Above the double doors of a capping machine's guard, the gap between the two posts has to be closed and the posts tied together. The same piece carries the door switch.

Heights are from the floor, depths from the guard's front face. The posts are stainless tubes, 110 × 60 × 3, with 1,060 mm between them; their tops are at 2,000. The doors reach up to 1,835 and weigh 5 kg each. They hang on the posts.

The switch is 84 wide, 34 high and lies between depths 16 and 44. It hangs centrally with its top at 1,840, on two M4 screws 60 mm apart at depth 30, put in from below. Moving machinery comes to within 145 mm of the front face.

The guard is washed down. Front and rear doors both need one: 24 a year.

A channel does all three jobs, so I fold one from 2 mm stainless 304 and weld its ends to the posts. It is 1,060 mm long and 160 high, from 1,840 to 2,000. That leaves 5 mm above the doors and finishes level with the posts.

The flanges point inward and are 45 mm deep, just enough to cover the switch, and far from the machinery. They also stiffen the long sheet: against a push from the front, the channel has about 780 times the flat strip's second moment of area (83,000 against 107 mm⁴).

The switch hangs from the lower flange. Two millimetres of sheet would hold fewer than three turns of an M4 thread, so the flange has two 6 mm holes for rivet nuts, 60 mm apart and 30 behind the face. They are cut by laser while the sheet is flat.

The part in OpenSCAD (millimetres):

```openscad
// Door fascia.

$fn = 96;

RIVET_NUT_HOLE = 6;

WIDTH = 1280;
POST = 110;
GUARD_TOP = 2000;
FASCIA = 160;
OPENING = WIDTH - 2 * POST;

DEPTH = 45;
t = 2;      // sheet thickness
r = t;      // inside bend radius
eps = 0.1;

module rounded(size, r) {
    offset(r = r) offset(delta = -r) square(size);
}

// The section of the bent sheet: a channel, open towards +x.
module strip() {
    intersection() {
        square([DEPTH, FASCIA]);
        difference() {
            rounded([DEPTH + 10, FASCIA], r + t);
            translate([t, t]) rounded([DEPTH + 10, FASCIA - 2 * t], r);
        }
    }
}

module fascia() {
    translate([0, 0, GUARD_TOP - FASCIA])
        rotate([90, 0, 90])
            linear_extrude(OPENING, center = true)
                strip();
}

// Plain holes, from z upwards.
module drill(d, points, z, depth) {
    for (p = points)
        translate([p[0], p[1], z - eps])
            cylinder(d = d, h = depth + 2 * eps);
}

SWITCH_BOLTS = [for (x = [-30, 30]) [x, 30]];

difference() {
    fascia();
    drill(RIVET_NUT_HOLE, SWITCH_BOLTS, GUARD_TOP - FASCIA, t);
}
```
